Please design the tie on the palm side of a prosthetic hand's chassis. It joins the wrist platform to the finger frame. When someone hangs 32 kg on one finger, the palm bends back and this tie sees about 1,230 N in tension.

Take the platform end as datum. The tie stands in a slot 7.03 mm wide and 1 mm deep, which must stop it turning. The frame's mounting face is 40.5 mm away. Both neighbours have a 4.2 mm clearance hole on the tie's axis, with 4 mm of metal under the screw head at the platform and 3.5 mm at the frame.

A plastic palm cover also fastens to it, 22 mm from the datum, square to the slot's sides. The cover's boss rests on the tie 3.5 mm from its axis and has a 3.3 mm hole. Indoor and outdoor wear, sweat included. 200 a year.

The load is a straight pull, so a plain bar will do. I take 8 mm round 7075-T6, cut to 40.5 mm, with two flats 7 mm apart along its whole length. The flats drop into the platform's slot and stop the bar turning while its screws are tightened. One of them also gives the palm cover's boss a flat seat.

Each end is tapped M4, 9.5 mm deep. A 12 mm screw then has at least 8 mm in the aluminium, twice its diameter. The bar is weakest at the palm cover's cross hole, where about 27 mm² is left and 1,230 N gives 46 MPa. The screw's own section, 8.8 mm², sees 140 MPa.

The M3 cross hole at 22 mm lies between the two end holes and meets neither. The bar is turned and tapped, then flatted and cross-tapped. Last it is clear anodised, 0.01 mm thick, and sealed. Left bare, it could pit from sweat that gets in behind the palm cover, and would miss the brief's wear with sweat. The anodising adds about 0.01 mm across the flats, and 7.01 mm still enters the 7.03 mm slot.

The model, in FreeCAD:

```python
"""Palm strut. The chassis's tie, with a steel M4 screw at each end."""

import math
import FreeCAD as App
import Part
from FreeCAD import Vector

END_FLOAT = 0.2
PITCH = {1.6: 0.35, 2: 0.4, 3: 0.5, 4: 0.7}
SWING_FLANGE = 0.8
CARRIER_TOP = 49.6
MOUNT_X = CARRIER_TOP + SWING_FLANGE + END_FLOAT / 2
DECK = 11
STRUT_D = 8
STRUT_FLATS = 7  # before anodising, which adds 0.01
STRUT_FOOT = DECK - 1
STRUT_TAP = 9.5
PALM_SCREW_X = 32


def hole(shape, d, start, end):
    way = end - start
    return shape.cut(Part.makeCylinder(d / 2, way.Length, start, way))


def blind_hole(shape, d, pilot, mouth, end, past):
    """Tapped or reamed to its end; the pilot drill goes past it, and leaves its point."""
    way = (end - mouth).normalize()
    bottom = end + way * past
    shape = hole(shape, d, mouth, end)
    shape = hole(shape, pilot, mouth, bottom)
    point = Part.makeCone(pilot / 2, 0, pilot / 2 / math.tan(math.radians(70)), bottom, way)
    return shape.cut(point)


def tapped_hole(shape, d, mouth, end):
    return blind_hole(shape, d, d - PITCH[d], mouth, end, 1.6 * PITCH[d])


STRUT_LENGTH = MOUNT_X - STRUT_FOOT

# the palm cover's boss bears on one flat
r, y = STRUT_D / 2, STRUT_FLATS / 2
x = math.sqrt(r**2 - y**2)
profile = Part.Wire([
    Part.Arc(Vector(x, -y, 0), Vector(r, 0, 0), Vector(x, y, 0)).toShape(),
    Part.LineSegment(Vector(x, y, 0), Vector(-x, y, 0)).toShape(),
    Part.Arc(Vector(-x, y, 0), Vector(-r, 0, 0), Vector(-x, -y, 0)).toShape(),
    Part.LineSegment(Vector(-x, -y, 0), Vector(x, -y, 0)).toShape(),
])
strut = Part.Face(profile).extrude(Vector(0, 0, STRUT_LENGTH))

strut = tapped_hole(strut, 4, Vector(0, 0, 0), Vector(0, 0, STRUT_TAP))
strut = tapped_hole(strut, 4, Vector(0, 0, STRUT_LENGTH), Vector(0, 0, STRUT_LENGTH - STRUT_TAP))
strut = hole(strut, 3, Vector(0, -5, PALM_SCREW_X - STRUT_FOOT), Vector(0, 5, PALM_SCREW_X - STRUT_FOOT))  # M3

result = strut.removeSplitter()
Part.show(result)
```
